Shell of a ceiling-hung delta robot, carrying three shoulder drives. Datum: centre of the top face; mm.
- Frame: three pads at 120°, midway between arms; each has three M16 holes in line, 41 apart, middle one at radius 426.
- Lid: M10 at radius 380, at 0, ±19 and ±41° from each arm.
- Shoulder axes: horizontal, tangential, 150 out, 382 down.
- Drives: pilot 92; flange 110 seats 69 from the arm's plane, twelve M5 and a 5 dowel on 101. Cap: spigot 112, seats at 142.
- Arm swings 45° up to 95° down; its hub sweeps radius 46.
- Motor tray: radius 288, underside 200 down; M8 at radius 278, at 27, 49, 71, 93° from each arm.
- Floor plate: 110 across, face 355 down, six M4 on 101, opening 76.
- Loads: 86 kg hanging; 465 N m per shoulder.
- 420 W must leave through the shell. Hosed daily.
- 200 a year.

One piece has to hold three drive seats true to each other, shed water and conduct heat. That points to an aluminium casting, and 200 a year suits sand moulds. I use A356 with a 7 mm spherical wall, 1.2° of draft and a 35 mm thick rim for the lid threads and frame lugs.

Each drive sits in a rounded pod blended into the sphere. Its hollow follows the outside, which keeps the walls fairly even, though the outer back corner stays thick and may need a chill. The seat wall is 16 mm thick and the M5 holes stop at 10.3, so no thread leaks. Above each arm a sloping recess is sunk into the sphere. Its floor stands 57 mm from the shoulder axis, 11 beyond the hub's sweep.

The tray rests on three ledges, each 76° long, which take the motors' heat into the wall. The rim is milled first, with three dowel holes, and locates the casting for boring the pods.

CAD program (CadQuery, mm):

```python
"""Bowl."""

from math import atan2, cos, degrees, hypot, radians, sin, sqrt, tan
import cadquery as cq

ARMS = (0, 120, 240)
SHOULDER_R, SHOULDER_Z = 150, -382
DRAFT = 1.2
BOWL_R, BOWL_CENTRE, BOWL_WALL = 375, 14, 7
RIM_R, RIM_BORE_R, RIM_T = 400, 363, 35
LUG_R, LUG_W, LUG_FLANK, RIM_BLEND = 450, 100, 52, 45
LUG_HOLE_R, LUG_HOLE_D, LUG_HOLE_PITCH = 426, 18, 41
TAB_R, TAB_W, TAB_FLANK, TAB_CORNER = 429, 82, 58, 12
RECESS_W, RECESS_FLOOR, RECESS_SLOPE, RECESS_BLEND, RECESS_FLARE = 96, 297, 54, 20, 2
POD_R, POD_FRONT, POD_BACK, POD_BLEND, POD_EDGE = 62, 53, 145, 50, 4
BLEND_ARC, BLEND_RUN = 65, 40
POD_ROOM_R, POD_ROOM, POD_MOUTH = 54, (72, 136), 35  # the hollow follows the blends, which keeps the cast walls even
CAP_SEAT = 142
FRONT_BORE, BACK_BORE, GEAR_SEAT, GEAR_THREAD, LEAD_IN = 92, 112, 69, 10.3, 0.8
INDEX_D, INDEX_DEPTH = 10, 15  # dowel holes in the rim, the datum of all three pods
TRAY_Z = -200
TRAY_R = 288
TRAY_SCREW_R = 278
LEDGE_R, LEDGE_T, LEDGE_ARC, TRAY_SCREW_ANGLES = 268, 12, 76, (27, 49, 71, 93)  # the ledges hand the motors' heat to the bowl
FLOOR_Z, FLOOR_T, FLOOR_HOLE_D, FLOOR_PAD_D, FLOOR_FACE_R = -355, 14, 76, 104, 56
BUTTON_PLATE_PCD = 101
GASKET_GAP = 2
FLOOR_REBATE_D = 92
LID_SCREW_R = 380
LID_SCREW_ANGLES = (-41, -19, 0, 19, 41)
GEAR_PCD = 101


def polar(r, angle):
    return r * cos(radians(angle)), r * sin(radians(angle))


def turned(x, y, angle):
    return polar(hypot(x, y), degrees(atan2(y, x)) + angle)


def ring_of(pcd, count, start=0):
    """Places on a bolt circle."""
    return [polar(pcd / 2, start + 360 * k / count) for k in range(count)]


def axis_plane(station=0):
    """Frame of a drive axis of the first arm: X up, Y outward, Z along the axis from the arm's plane toward the pod cap."""
    return cq.Plane((SHOULDER_R, station, SHOULDER_Z), (0, 0, 1), (0, 1, 0))


LID_SCREWS = [polar(LID_SCREW_R, arm + a) for arm in ARMS for a in LID_SCREW_ANGLES]
LUG_HOLES = [turned(LUG_HOLE_R, k * LUG_HOLE_PITCH, arm + 60) for arm in ARMS for k in (-1, 0, 1)]
INDEX_HOLES = ring_of(2 * LID_SCREW_R, 3, 60)
TRAY_SCREWS = [polar(TRAY_SCREW_R, arm + a) for arm in ARMS for a in TRAY_SCREW_ANGLES]
FLOOR_SCREWS = ring_of(BUTTON_PLATE_PCD, 6, 30)
REDUCER_SCREWS, GEAR_DOWEL = ring_of(GEAR_PCD, 12, 15), ring_of(GEAR_PCD, 1)
CENTRE = [(0, 0)]


def drilled(places, d, start, end):
    """Plain holes or threads along Z, to be taken from a piece."""
    return cq.Workplane("XY", origin=(0, 0, start)).pushPoints(places).circle(d / 2).extrude(end - start)


def at_arms(body, start=0):
    """A body repeated for the three arms."""
    return cq.Workplane().newObject([body.val().moved(cq.Location((0, 0, 0), (0, 0, 1), start + arm)) for arm in ARMS])


def beyond(plane):
    """All that lies on the side of a plane to which its normal points."""
    return cq.Workplane(plane).rect(2000, 2000).extrude(1000)


def level(z):
    return cq.Plane((0, 0, z), (1, 0, 0), (0, 0, 1))


def drafted(outline, depth):
    """A body that runs down from an outline and narrows by the draft."""
    foot = outline.offset2D(-depth * tan(radians(DRAFT)), "intersection")[0]
    return cq.Workplane(obj=cq.Solid.makeLoft([outline, foot.translate(cq.Vector(0, 0, -depth))], True))


def globe(wall=0):
    """The bowl's sphere with the three arm recesses; with a wall, the room inside it."""
    slope = radians(RECESS_SLOPE)
    outward, downhill = cq.Vector(sin(slope), 0, -cos(slope)), cq.Vector(-cos(slope), 0, -sin(slope))
    length = 500
    origin = cq.Vector(0, 0, BOWL_CENTRE) + outward * (RECESS_FLOOR - wall) - downhill * (length / 2)
    half, depth = RECESS_W / 2 + wall, 100
    mouth = half + depth * tan(radians(RECESS_FLARE))
    recess = (
        cq.Workplane(cq.Plane(origin, (0, 1, 0), downhill))
        .polyline([(-half, 0), (half, 0), (mouth, depth), (-mouth, depth)])
        .close()
        .extrude(length)
        .edges(cq.selectors.ParallelDirSelector(downhill) & cq.selectors.DirectionMinMaxSelector(outward, False))
        .fillet(RECESS_BLEND + wall)
    )
    return (
        cq.Workplane("XY", origin=(0, 0, BOWL_CENTRE))
        .sphere(BOWL_R - wall)
        .rotate((0, 0, 0), (0, 0, 1), -30)
        .cut(at_arms(recess))
        # the mouths of the recesses, without the sphere's seam
        .edges()
        .filter(lambda e: e.geomType() != "LINE" and e.Length() < 2 * BOWL_R)
        .fillet(RECESS_BLEND - wall)
    )


def pod_round(r):
    """A pod's half round seen along its axis, with the blend that turns its inner side into the bowl's floor, and the end of that line."""
    x, y = polar(r, 90 + DRAFT)
    centre = polar(POD_R + POD_BLEND, -90 - DRAFT)
    arm = polar(POD_BLEND + POD_R - r, 90 - DRAFT - BLEND_ARC)
    run = polar(BLEND_RUN, -DRAFT - BLEND_ARC)
    end = (centre[0] + arm[0], centre[1] + arm[1])
    lip = (end[0] + run[0], end[1] + run[1])
    line = (
        cq.Workplane(axis_plane())
        .moveTo(x, y)
        .threePointArc((-r, 0), (x, -y))
        .tangentArcPoint(end, relative=False)
        .lineTo(*lip)
    )
    return line, lip


def pod_end(station, way):
    """The drafted plane of a pod's end wall, facing along (1) or against (-1) its axis."""
    return cq.Plane((SHOULDER_R, station, SHOULDER_Z), (1, 0, 0), (0, way, -tan(radians(DRAFT))))


def flare(wall, sphere=BOWL_R, blend=POD_BLEND):
    """All that lies behind a flat wall of a pod, with the blend by which that wall runs into the sphere."""
    centre, r, far = cq.Vector(0, 0, BOWL_CENTRE), sphere - 0.3, 600
    gap = (wall.origin - centre).dot(wall.zDir)
    upward = (cq.Vector(0, 0, 1) - wall.zDir * wall.zDir.z).normalized()
    x, y = sqrt((r + blend) ** 2 - (gap + blend) ** 2), gap + blend  # centre of the blend
    touch = r / (r + blend)
    return (
        cq.Workplane(cq.Plane(centre, upward, upward.cross(wall.zDir)))
        .moveTo(0, 0)
        .lineTo(far, 0)
        .lineTo(far, gap)
        .lineTo(x, gap)
        .tangentArcPoint((x * touch, y * touch), relative=False)
        .tangentArcPoint((0, r), relative=False)
        .close()
        .revolve(360, (0, 0, 0), (0, 1, 0))
    )


def pod():
    """One drive pod with its blends."""
    inner, outer, skirt, height = SHOULDER_R - POD_R, SHOULDER_R + POD_R, 60, 180
    line, _ = pod_round(POD_R)
    body = (
        line.lineTo(height, -POD_R - skirt - 5)
        .lineTo(height, POD_R + skirt + 5)
        .lineTo(POD_R / 2, POD_R + skirt + 5)
        .close()
        .extrude(POD_BACK + 2 * skirt)
    )
    front = POD_FRONT - height * tan(radians(DRAFT))
    plan = [(inner + 5, front), (outer - 3, front), (outer + skirt, front + skirt), (outer + skirt, POD_BACK + skirt),
            (inner - skirt, POD_BACK + skirt), (inner - skirt, front + 20)]
    outline = cq.Wire.makePolygon([cq.Vector(x, y, SHOULDER_Z + height) for x, y in plan], close=True)
    side = cq.Plane((outer - 0.1, 0, SHOULDER_Z), (0, 1, 0), (1, 0, -tan(radians(DRAFT))))
    return (
        body.intersect(drafted(outline, height + POD_R + 1))
        .intersect(flare(side))
        .intersect(flare(pod_end(POD_BACK, 1)))
        .edges()
        .filter(lambda e: e.positionAt(0.5).y < GEAR_SEAT and e.positionAt(0.5).z < SHOULDER_Z)
        .fillet(POD_EDGE)
    )


def rim_outline():
    """The rim flange with three mounting lugs and three plain tabs."""
    rim = cq.Workplane("XY").circle(RIM_R).extrude(-RIM_T)
    for reach, width, flank, start in ((LUG_R, LUG_W, LUG_FLANK, 60), (TAB_R, TAB_W, TAB_FLANK, 0)):
        root = width / 2 + (reach - RIM_BORE_R) / tan(radians(flank))
        tab = (
            cq.Workplane("XY")
            .polyline([(RIM_BORE_R, -root), (reach, -width / 2), (reach, width / 2), (RIM_BORE_R, root)])
            .close()
            .extrude(-RIM_T)
        )
        rim = rim.union(at_arms(tab, start))
    outline = cq.Face.makeFromWires(rim.faces(">Z").wires().val())
    outline = outline.fillet2D(TAB_CORNER, [v for v in outline.Vertices() if TAB_R < hypot(v.X, v.Y) < LUG_R])
    outline = outline.fillet2D(RIM_BLEND, [v for v in outline.Vertices() if hypot(v.X, v.Y) < RIM_R + 1])
    return outline.outerWire()


def under_rim(edge):
    """Whether an edge lies where the rim's underside meets the bowl."""
    p = edge.positionAt(0.5)
    return abs(edge.Center().z + RIM_T) < 0.01 and hypot(p.x, p.y) < BOWL_R


def bowl_outside():
    return (
        globe()
        .cut(beyond(level(-RIM_T)))
        .union(drafted(rim_outline(), RIM_T))
        .edges()
        .filter(under_rim)
        .fillet(5)
        .union(at_arms(pod()))
    )


def bowl_room():
    """The hollow of bowl and pods, less the tray's ledges and the floor pad."""
    x, y = polar(POD_ROOM_R, 90 + DRAFT)
    height = 190
    top = y + (height - x) * tan(radians(DRAFT))
    line, lip = pod_round(POD_ROOM_R)
    pocket = (
        line.lineTo(height, lip[1])
        .lineTo(height, top)
        .close()
        .extrude(POD_BACK + POD_MOUTH)
        .cut(beyond(pod_end(POD_ROOM[0], -1)))
        .intersect(flare(pod_end(POD_ROOM[1], 1), BOWL_R - BOWL_WALL, POD_MOUTH))
    )
    ledge = (
        cq.Workplane("XZ")
        .polyline([(LEDGE_R, TRAY_Z - LEDGE_T), (BOWL_R, TRAY_Z - LEDGE_T), (BOWL_R, TRAY_Z - 3),
                   (TRAY_R, TRAY_Z - 3), (TRAY_R, TRAY_Z), (LEDGE_R, TRAY_Z)])
        .close()
        .revolve(LEDGE_ARC, (0, 0, 0), (0, 1, 0))
    )
    floor_pad = cq.Solid.makeCone(FLOOR_PAD_D / 2 + 20, FLOOR_PAD_D / 2, 20, cq.Vector(0, 0, FLOOR_Z + FLOOR_T - 20))
    return (
        globe(BOWL_WALL)
        .cut(beyond(level(-RIM_T + BOWL_WALL)))
        .union(cq.Workplane(level(-RIM_T + BOWL_WALL)).circle(RIM_BORE_R).extrude(RIM_T))
        .union(at_arms(pocket))
        .cut(at_arms(ledge, 60 - LEDGE_ARC / 2))
        .cut(floor_pad)
    )


seats = (
    cq.Workplane(cq.Plane((SHOULDER_R, 0, SHOULDER_Z), (0, 0, 1), (-1, 0, 0)))
    .polyline([
        (0, POD_FRONT - 3),
        (FRONT_BORE / 2, POD_FRONT - 3),
        (FRONT_BORE / 2, GEAR_SEAT - LEAD_IN),
        (FRONT_BORE / 2 + LEAD_IN, GEAR_SEAT),
        (BACK_BORE / 2, GEAR_SEAT),
        (BACK_BORE / 2, CAP_SEAT - LEAD_IN),
        (BACK_BORE / 2 + LEAD_IN, CAP_SEAT),
        (POD_R + 1, CAP_SEAT),
        (POD_R + 1, CAP_SEAT + 20),
        (0, CAP_SEAT + 20),
    ])
    .close()
    .revolve(360, (0, 0, 0), (0, 1, 0))
    .union(cq.Workplane(axis_plane(GEAR_SEAT)).pushPoints(REDUCER_SCREWS).circle(2.5).extrude(-GEAR_THREAD))
    .union(cq.Workplane(axis_plane(GEAR_SEAT)).pushPoints(GEAR_DOWEL).circle(4.98 / 2).extrude(-7))
)

bowl = (
    bowl_outside()
    .cut(bowl_room())
    .cut(at_arms(seats))
    .cut(drilled(LUG_HOLES, LUG_HOLE_D, 0, -RIM_T))
    .cut(drilled(LID_SCREWS, 10, 0, -22))
    .cut(drilled(INDEX_HOLES, INDEX_D, 0, -INDEX_DEPTH))
    .cut(drilled(TRAY_SCREWS, 8, TRAY_Z, TRAY_Z - LEDGE_T))
    .cut(drilled(CENTRE, 2 * FLOOR_FACE_R, FLOOR_Z - 10, FLOOR_Z))
    .cut(drilled(CENTRE, FLOOR_REBATE_D, FLOOR_Z, FLOOR_Z + GASKET_GAP))
    .cut(drilled(CENTRE, FLOOR_HOLE_D, FLOOR_Z + GASKET_GAP, FLOOR_Z + FLOOR_T))
    .cut(drilled(FLOOR_SCREWS, 4, FLOOR_Z, FLOOR_Z + 9))
)

result = bowl
```
